Closes the back of a patrol robot's body and carries its controls. It leans forward by 13°. Datum: middle of its foot, on the outer face; across, up the slope, and inward, in mm.

- Side walls: inner faces 507 apart. Each takes two M5 screws from inside, 28 and 80 up and 24 inward.
- Lid: its rear lip lies on the outer face and is held by two M4 screws, 125 up and 120 to either side. The panel must hold their threads.
- Controls: emergency stop in the middle, key switch, charging socket. All are 22 mm types with nuts 27 across flats; the stop's head is 40 wide.
- Someone may hit the stop button with 200 N.
- Rain and spray outside; cooling air leaves below the foot.
- 25 a year.

The blow on the stop button decides the shape. Across 507 mm, 200 N in the middle is 25 N m, and a flat 1.52 mm sheet 124 high would see over 500 MPa. A flange 34 mm deep along the foot works with the sheet as an angle and brings that to about 48 MPa, as long as the section keeps its shape; a blow test has to show that. A thicker flat sheet would cost far more weight.

Two side flanges, 40 mm deep, lie against the walls and hold the M5 holes. They start 5.5 mm above the foot, so the folds don't run into each other.

At the top a tab 300 mm wide rises to 133 mm, to give the two press-in M4 nuts for the lid metal on all sides. The controls sit in 22.3 mm holes at 58 up: stop in the middle, key 90 and charging socket 170 to the left, so a hand can hit the button without touching the key. 5052 is laser-cut, folded and powder coated.

The model, in build123d:

```python
"""Rear panel. The flange along its foot bears a blow on the stop button.

Seen from behind the robot, x runs to the right and y up the slope; z points outward, so what lies inward has a negative z.
"""

from build123d import *

THIN = 1.52
THIN_R = 2
CLEAR = {2.5: 2.9, 3: 3.4, 4: 4.5, 5: 5.5, 6: 6.6, 8: 9, 12: 12.5}
CLINCH = {4: (5.4, 7.9), 5: (6.4, 8.7)}  # hole and head
PANEL_HOLE = 22.3
RIB_X = 253.5
REAR_PANEL_H, REAR_TAB_H, REAR_TAB_W, REAR_FLANGE, REAR_FOOT = 124, 133, 300, 40, 34
REAR_LID_SCREWS = [(x, 125) for x in (-120, 120)]
REAR_CONTROLS = {"stop": (0, 58), "key": (-90, 58), "charge": (-170, 58)}
REAR_POST_SPOTS = [(0, 28, -24), (0, 80, -24)]


def facing(point, way, across=None):
    """A place whose z axis points that way."""
    return Location(Plane(origin=tuple(point), x_dir=across, z_dir=tuple(way)))


def between(ends, width, corner, turn=0):
    """A rounded rectangle between two places on x, or turned by 90 degrees, on y."""
    with BuildSketch() as outline:
        with Locations(Rot(0, 0, turn) * Pos(sum(ends) / 2, 0)):
            RectangleRounded(ends[1] - ends[0], width, corner)
    return outline.sketch


def bent_section(plane, thickness, radius, *corners):
    """The section of bent sheet, from the corners of its middle line."""
    with BuildSketch(plane) as section:
        with BuildLine():
            FilletPolyline(*corners, radius=radius + thickness / 2)
        trace(line_width=thickness)
    return section.sketch


def holes(diameter, spots, depth=None):
    """Holes at these spots, along their z axes."""
    with Locations(*spots):
        Hole(diameter / 2, depth)


side, face, bend = RIB_X - THIN / 2, -THIN / 2, THIN + THIN_R
with BuildPart() as panel:
    extrude(bent_section(Plane.YZ, THIN, THIN_R, (THIN / 2, -REAR_FOOT), (THIN / 2, face), (REAR_PANEL_H, face)), RIB_X - bend, both=True)
    extrude(bent_section(Plane.XZ.offset(-bend - 2), THIN, THIN_R, (-side, -REAR_FLANGE), (-side, face), (side, face), (side, -REAR_FLANGE)), REAR_PANEL_H - bend - 2, dir=(0, 1, 0))
    extrude(between((REAR_PANEL_H / 2, REAR_TAB_H), REAR_TAB_W, 6, 90), THIN, dir=(0, 0, -1))
    holes(PANEL_HOLE, REAR_CONTROLS.values())
    holes(CLINCH[4][0], REAR_LID_SCREWS)
    holes(CLEAR[5], [facing(spot, (1, 0, 0)) for spot in REAR_POST_SPOTS])

result = panel.part
```
